The front wall of a cabinet bows outward at a radius of 690 mm and has an opening for a pair of doors. This is the right-hand one. Users see it; technicians open it to reach a computer.

Datum: middle and lower edge of the opening.
- The opening reaches 174 mm to the right and is 185 mm high. Its outer corners have radii of 28 mm at the top and 7 mm at the foot.
- The left door meets this one at the middle.
- A hinge tab is bonded behind the outer edge, from 58 to 132 mm up, and laps 22 mm behind the door.
- A steel catch disc, 14 mm across, is bonded inside, 22 mm from the middle and 18 mm up.
- It must open by one finger, with nothing standing out from the wall.
- The outer face continues the bow of the wall.
- 150 a year, indoor use.

A flat sheet bent to one radius is all that the wall's bow asks, so a mould is not needed. I cut the door on a router from 4 mm ABS, bend it hot to 690 mm and paint it. A laser would melt and char the edge, and burning ABS gives off hydrogen cyanide. The bend strains the skin by only 2 / 690 = 0.3 %, which is elastic: bent cold, the sheet would spring flat again.

The door is about 172 mm wide and 181 mm high, with 2 mm of gap above and below and 1.5 mm to the middle line. Its outer corners have radii of 26 and 5 mm, so the gap runs evenly round them.

For the finger I cut a half circle of 16 mm radius into the inner edge, 88 mm above the opening's foot. With the same cut in the other door it makes a 32 mm hole, and no handle stands out. The inside stays plain, so that tab and disc can be bonded anywhere on it.

The model, in build123d:

```python
"""Right door.

The origin lies on its outer face, 86 mm right of the opening's middle and 88 mm above the opening's foot.
DOOR_Z and FINGER_Z count from the floor, 128 mm below that foot.
"""

import math
from build123d import *

WALL = 4
LOW_R = 690
DOOR_HW, DOOR_Z, DOOR_GAP = 172, (130, 311), 2
DOOR_TOP_R, DOOR_FOOT_R = 26, 5
FINGER_Z, FINGER_R = 216, 16
DOOR_ANGLE = math.degrees(math.asin(DOOR_HW / 2 / LOW_R))


def door_blank():
    """The right door seen square on: X from its middle, Y up from the finger hole."""
    inner = DOOR_HW / 2 - DOOR_GAP * 0.75
    outer = LOW_R * math.sin(math.asin(DOOR_HW / LOW_R) - math.radians(DOOR_ANGLE))
    with BuildSketch() as blank:
        with Locations((-inner, DOOR_Z[0] - FINGER_Z)):
            Rectangle(inner + outer, DOOR_Z[1] - DOOR_Z[0], align=Align.MIN)
        fillet(blank.vertices().group_by(Axis.Y)[-1].sort_by(Axis.X)[-1], DOOR_TOP_R)
        fillet(blank.vertices().group_by(Axis.Y)[0].sort_by(Axis.X)[-1], DOOR_FOOT_R)
        with Locations((-inner - DOOR_GAP * 0.75, 0)):
            Circle(FINGER_R, mode=Mode.SUBTRACT)
    return blank.sketch


with BuildPart() as front:
    with Locations((0, LOW_R, 0)):
        Cylinder(LOW_R, 300, rotation=(0, 0, 90))
    extrude(Plane.XZ * door_blank(), amount=30, both=True, mode=Mode.INTERSECT)
with BuildPart() as door:
    thicken(front.faces().sort_by(Axis.Y)[0], amount=-WALL)

result = door.part
```
